At the top of an outrunner motor that turns at 30,000 rpm, this piece ties the magnet ring to the shaft and gives the propeller its seat. Heights count from the upper face of the shaft's collar: the shaft above it is 5.53 mm across, the propeller sits at 3.5 mm, the steel ring (bore 25.4 mm, 27.5 mm outside) ends level with the collar face, and inside it 14 magnets, each 21° wide, have their tops 1.4 mm below. Windings reach to 0.4 mm below the collar face out to 10 mm radius and need cooling air; peak torque is 0.21 N m, the shaft must not slip while a lock nut is turned, and 4,800 are made a year.

I turn the bell from aluminium 7075-T6, with register and bore cut in one chucking so that the ring runs true to the shaft. The bore is 5.5 mm, which gives 0.03 mm of interference and keeps the shaft from turning with the nut. A 12 mm hub carries the propeller.

The ring slides over a 25.36 mm register and stops under the 27.5 mm rim. The register's skirt goes down past the magnets' tops and has 14 notches of 21.5°, so each magnet finds its own pitch.

Six windows let air through to the windings and leave six spokes 1.6 mm wide. At 0.21 N m each takes about 3 N at its outer end. Over 5.2 mm, with a section at least 2 mm high, that bends it to some 18 MPa. Window corners have a 1.3 mm radius for the cutter and against cracks.

CAD program (build123d, mm):

```python
"""Motor bell. A notch in the skirt for each magnet sets the poles evenly.
Heights here count from the motor's foot; the upper face of the shaft's collar lies at z = 15."""

from build123d import *

STATOR_D = 22
BELL_D = 27.5
RING_ID = 25.4
RING_TOP = 15
REGISTER_Z = 13.6
RIM_TOP = 17
PROP_SEAT = 18.5
POLES = 14
MAGNET_ARC = 21
GLUE = 0.02
SPACER_H = 2
NOTCH_ARC = MAGNET_ARC + 0.5
SKIRT_Z = REGISTER_Z - SPACER_H
SKIRT_ID, HUB_Z, BELL_HUB_D, BELL_BORE = 23.6, 15, 12, 5.5
SPOKES, SPOKE_W, WINDOW_IN, WINDOW_OUT, WINDOW_R = 6, 1.6, 6.5, 11.8, 1.3


def section(points):
    """A half section (radius, height), to revolve about z."""
    with BuildSketch(Plane.XZ) as sketch:
        with BuildLine():
            Polyline(points, close=True)
        make_face()
    return sketch.sketch


def sector(inner, outer, angle):
    """A piece of a ring, centred on +x."""
    arcs = [Edge.make_circle(r, start_angle=-angle / 2, end_angle=angle / 2) for r in (inner, outer)]
    face = Face(Wire([*arcs, *(Edge.make_line(arcs[0] @ end, arcs[1] @ end) for end in (0, 1))]))
    return face if face.normal_at().Z > 0 else -face


def bell_section():
    rim, register, bore = BELL_D / 2, RING_ID / 2 - GLUE, BELL_BORE / 2
    return [(bore + 0.3, HUB_Z), (SKIRT_ID / 2, HUB_Z), (SKIRT_ID / 2, SKIRT_Z), (register - 0.3, SKIRT_Z),
            (register, SKIRT_Z + 0.3), (register, RING_TOP), (rim, RING_TOP), (rim, RIM_TOP - 0.6), (rim - 0.6, RIM_TOP), (WINDOW_OUT, RIM_TOP),
            (BELL_HUB_D / 2, PROP_SEAT - 0.6), (BELL_HUB_D / 2 - 0.6, PROP_SEAT), (bore, PROP_SEAT), (bore, HUB_Z + 0.3)]


def bell_window():
    with BuildSketch() as sketch:
        add(sector(WINDOW_IN, WINDOW_OUT - 0.1, 360 / SPOKES))
        for side in (1, -1):
            Rectangle(BELL_D, SPOKE_W, rotation=side * 180 / SPOKES, mode=Mode.SUBTRACT)
        fillet(sketch.vertices(), WINDOW_R)
    return sketch.face()


window, notch = Pos(0, 0, HUB_Z) * bell_window(), Pos(0, 0, SKIRT_Z) * sector(STATOR_D / 2, BELL_D / 2, NOTCH_ARC)
with BuildPart() as part:
    revolve(section(bell_section()), Axis.Z)
    extrude([Rot(0, 0, 360 * k / SPOKES) * window for k in range(SPOKES)], PROP_SEAT - HUB_Z, dir=(0, 0, 1), mode=Mode.SUBTRACT)
    extrude([Rot(0, 0, 360 * k / POLES) * notch for k in range(POLES)], SPACER_H, mode=Mode.SUBTRACT)

result = part.part
```
